This is the floor of an air scrubber in a diving sphere's cabin. It carries the absorbent cartridge inside an upright aluminium can.

Requirements:
- The can's bore is 134 mm, opened to 135.5 mm over the lowest 18 mm. The floor fits into that recess from below, against the step.
- The cartridge stands on it: 122 mm in diameter, 4.9 kg, doubled for shocks.
- The can stands on the deck. Leave at least 12 mm free underneath.
- Moisture must not collect under the cartridge, so the floor must be open there, with no opening over 10 mm.
- Damp air with alkaline dust.
- Two a year, one for each scrubber.

With a load of only 96 N, a flat disc is enough. It is 3 mm thick and laser-cut from 6061-T6. It stays bare, so the alkaline dust must be cleaned off when the cartridge is changed.

At 135.1 mm it leaves 0.2 mm all round in the recess, which is room for glue. The step above locates it but doesn't carry it, since the cartridge pushes down. The glued rim takes the load: 96 / (π × 135 × 3) is under 0.1 MPa. The underside then lies 15 mm above the deck.

Thirty-seven holes of 8 mm open the area under the cartridge: one in the middle and rings of 6, 12 and 18, spaced 16 mm apart. The outer ring ends 52 mm from the centre, which leaves a solid rim about 15 mm wide for the bond and the cartridge's edge.

The part in build123d (millimetres):

```python
"""Scrubber grid."""

import math
from build123d import *

GRID_T = 3
GRID_HOLE = 8
GRID_PITCH = 16
CAP_SEAT = 135.5
CUT = Mode.SUBTRACT


def sin(a):
    return math.sin(math.radians(a))


def cos(a):
    return math.cos(math.radians(a))


def polar(r, a):
    return (r * cos(a), r * sin(a))


def circle_of(r, count, start=0):
    return [polar(r, start + 360 * k / count) for k in range(count)]


def holes(places, d):
    """Round holes in the current sketch."""
    with Locations(*places):
        Circle(d / 2, mode=CUT)


with BuildPart() as grid:
    with BuildSketch():
        Circle(CAP_SEAT / 2 - 0.2)
        holes([p for k in (1, 2, 3) for p in circle_of(k * GRID_PITCH, 6 * k)] + [(0, 0)], GRID_HOLE)
    extrude(amount=GRID_T)

result = grid.part
```
